Air leaves a fan wheel 243 mm across and 238 wide all round its rim and has to be gathered and led to one mouth. Design the curved wall that does this. With the wheel's axis as datum, the mouth lies 200 mm in front, from 20 mm below to 227 mm above. The top of the wheel runs toward the mouth. Two flat galvanised side plates, 0.9 and 1.5 mm thick with inner faces 300 mm apart, close the ends and must be joined to the wall along its curve.

A removable plate stands on the mouth's floor 161.5 mm in front of the axis, on three tabs 20 mm wide, 0.9 thick and 110 apart. The cabinet's floor is 190 mm below the axis and its rear wall 312 mm behind. Pressure reaches 490 Pa, in clean indoor air. Yearly need: 3,000.

A spiral that widens toward the mouth slows the air and turns speed into pressure. I build it from three tangent quarter turns with inside radii of 208, 190 and 145 mm, because plain arcs can be rolled. The gap to the wheel is then about 105 mm at the top, 72 behind, 50 below and 22 where the spiral begins. Its lowest point is 173 mm below the axis, clear of the cabinet's floor. A fold at that end forms the mouth's floor, 58 mm long.

The material is 0.9 mm galvanised sheet, laser cut, rolled and flanged. Both edges turn inward as 11 mm flanges, which give the side plates a flat seat for spot welds.

On the tightest arc the flange's edge must shorten by 35 x 11 / 145 = 2.7 mm in every 35 mm. Notches 3 mm wide at that pitch take it up without buckling. Three slots of 21 x 1.2 mm in the floor receive the plate's tabs.

The model, in CadQuery:

```python
"""Scroll wrap."""

import math

import cadquery as cq

SHEET = 0.91
BEND = 0.9
FOLD = BEND + SHEET
AXIS_BACK = 212
SCROLL_W = 300
MOUTH_BACK = 12  # from the cabinet's front
MOUTH = (MOUTH_BACK - AXIS_BACK, 227)  # upper edge
FLOOR = -20  # of the mouth
SPIRAL = [(186, 208), (1, 190), (1, 145), (7 - FOLD, BEND), (58 - FOLD, 0)]  # flat, inside radius
SEAM, SEAM_PITCH, SEAM_SLIT, SEAM_NOTCH = 11, 35, 3, 8  # the wrap's flange, notched along its curves
CUT_OFF_START = (-161, FLOOR - 6)
TENON, TENON_PITCH, TENONS = 20, 110, 3  # into the mouth's floor

WRAP_HALF = SCROLL_W / 2 - FOLD  # to the root of the flange
FLOOR_SEAM = SPIRAL[-1][0] - 2 * SEAM_SLIT  # the flange stops short of the bend at the tongue

(top, r1), (side, r2), (bottom, r3), (tongue, r4), (floor, _) = SPIRAL
o1, o2, o3 = r1 + SHEET, r2 + SHEET, r3 + SHEET  # outside radii

seam = (
    cq.Workplane("XY")
    .moveTo(*MOUTH)
    .hLine(top)
    .tangentArcPoint((r1, -r1))
    .vLine(-side)
    .tangentArcPoint((-r2, -r2))
    .hLine(-bottom)
    .tangentArcPoint((-r3, r3))
    .wire()
)
seam_length = seam.val().Length()
NOTCHES = [top + k * SEAM_PITCH for k in range(int((seam_length - top) / SEAM_PITCH))]  # from the mouth's upper edge


def across(distance=0):
    """A plane square to the curved seam, with x into the scroll and y along the shaft."""
    at = seam.val().positionAt(distance / seam_length)
    way = seam.val().tangentAt(distance / seam_length)
    return cq.Plane(origin=at, xDir=way.cross(cq.Vector(0, 0, 1)), normal=way * -1)


def flange(plane):
    """The section of the flange, bent in from the wrap's edge."""
    d = math.sqrt(0.5)
    return (
        cq.Workplane(plane)
        .moveTo(0, WRAP_HALF)
        .threePointArc((BEND - BEND * d, WRAP_HALF + BEND * d), (BEND, WRAP_HALF + BEND))
        .lineTo(SEAM, WRAP_HALF + BEND)
        .lineTo(SEAM, WRAP_HALF + FOLD)
        .lineTo(BEND, WRAP_HALF + FOLD)
        .threePointArc((BEND - FOLD * d, WRAP_HALF + FOLD * d), (-SHEET, WRAP_HALF))
        .close()
    )


wrap = (
    cq.Workplane("XY")
    .moveTo(*MOUTH)
    .hLine(top)
    .tangentArcPoint((r1, -r1))
    .vLine(-side)
    .tangentArcPoint((-r2, -r2))
    .hLine(-bottom)
    .tangentArcPoint((-r3, r3))
    .vLine(tongue)
    .tangentArcPoint((-FOLD, FOLD))
    .hLine(-floor)
    .vLine(-SHEET)
    .hLine(floor)
    .tangentArcPoint((r4, -r4))
    .vLine(-tongue)
    .tangentArcPoint((o3, -o3))
    .hLine(bottom)
    .tangentArcPoint((o2, o2))
    .vLine(side)
    .tangentArcPoint((-o1, o1))
    .hLine(-top)
    .close()
    .extrude(WRAP_HALF)
)

wrap = wrap.union(flange(across()).sweep(seam))
floor_plane = cq.Plane(origin=(MOUTH[0], FLOOR, 0), xDir=(0, 1, 0), normal=(1, 0, 0))
wrap = wrap.union(flange(floor_plane).extrude(FLOOR_SEAM))

for at in NOTCHES:
    notch = (
        cq.Workplane(across(at))
        .pushPoints([(SEAM, WRAP_HALF + BEND)])
        .box(2 * SEAM_NOTCH, 2 * SEAM_NOTCH, SEAM_SLIT)
    )
    wrap = wrap.cut(notch)

wrap = wrap.mirror("XY", union=True)

tenon_slots = (
    cq.Workplane("XZ", origin=(CUT_OFF_START[0] - SHEET / 2, FLOOR, 0))
    .rarray(1, TENON_PITCH, 1, TENONS)
    .box(SHEET + 0.3, TENON + 1, 4 * SHEET)
)
result = wrap.cut(tenon_slots)
```
